The free end of a robot's lift shaft, 30 mm in diameter, runs in a self-aligning flange bearing, and this part holds that bearing with the shaft 87 mm above the column's top plate. The bearing's four 12 mm holes take M10 screws on an 83 mm square, and its load, up to 1.8 kN downward, acts 16 mm in front of its mounting face, which is the datum. The shaft ends 5 mm behind that face; two M10 threads in the plate lie 53 mm behind it, 50 mm to each side of the shaft, and the plate's edge is 75 mm behind it. A gearbox at the other end fixes the shaft's line, and 120 parts are made a year.

The gearbox already fixes the shaft, so this end should follow it and needs no machined height. That allows one laser-cut sheet with a single fold: 8 mm S235, 160 mm wide, 149 mm high, with a 73 mm foot that stays within the plate.

All its screw holes are 11 mm for M10. With the play in the bearing's own holes, the unit finds its place on the shaft, and everything is tightened last. The foot bears on the plate only from the end of the fold, 18 mm behind the bearing's face, so the load's lever is 34 mm: 1.8 kN × 34 mm = 61 N m, which over a section of 1,707 mm³ is 36 MPa. A 36 mm hole clears the shaft's end. The fold has a 10 mm inside radius and ends well below the lower bearing screws.

The model, in FreeCAD:

```python
"""Bearing stand."""

import math

import FreeCAD as App
import Part
from FreeCAD import Vector

clear = {4: 4.5, 5: 5.5, 6: 6.6, 8: 9, 10: 11, 12: 13.5, 16: 17.5}  # clearance holes, ISO 273
shaft_y, shaft_up = 135, 87
bearing_x, bracket_w, bracket_t, bracket_r, bracket_foot, bracket_over, bracket_screw_x, bracket_pitch, bracket_hole = 105, 160, 8, 10, 73, 62, 158, 100, 36
unit_pitch = 83
UP = Vector(0, 0, 1)
RIGHT = Vector(1, 0, 0)
FRONT = Vector(0, 1, 0)


def corners(dx, dy):
    return [(sx * dx / 2, sy * dy / 2) for sx in (-1, 1) for sy in (-1, 1)]


def sink(shape, points, normal, d, depth):
    """Holes into the face with this normal, at these points."""
    return shape.cut([Part.makeCylinder(d / 2, depth, point, -normal) for point in points])


def folded(height, foot, t, r, y):
    """The section of an upright sheet of thickness t with a foot, with inside radius r, at this y."""
    c = r + t  # centre of the bend, and its outside radius

    def at(x, z):
        return Vector(x, y, z)

    def bend(radius):
        middle = c - radius * math.sqrt(0.5)
        return Part.Arc(at(c - radius, c), at(middle, middle), at(c, c - radius)).toShape()

    return Part.Face(Part.Wire([
        Part.makeLine(at(0, height), at(0, c)),
        bend(c),
        Part.makeLine(at(c, 0), at(foot, 0)),
        Part.makeLine(at(foot, 0), at(foot, t)),
        Part.makeLine(at(foot, t), at(c, t)),
        bend(r),
        Part.makeLine(at(t, c), at(t, height)),
        Part.makeLine(at(t, height), at(0, height)),
    ]))


bracket_holes = [(bracket_screw_x, shaft_y + s * bracket_pitch / 2) for s in (-1, 1)]
unit_holes = corners(unit_pitch, unit_pitch)

p = folded(shaft_up + bracket_over, bracket_foot, bracket_t, bracket_r, -bracket_w / 2).extrude(FRONT * bracket_w)
p = sink(p, [Vector(bracket_t, 0, shaft_up)], RIGHT, bracket_hole, bracket_t)
p = sink(p, [Vector(bracket_t, y, shaft_up + z) for y, z in unit_holes], RIGHT, clear[10], bracket_t)
p = sink(p, [Vector(x - bearing_x, y - shaft_y, bracket_t) for x, y in bracket_holes], UP, clear[10], bracket_t)

result = p
Part.show(result)
```
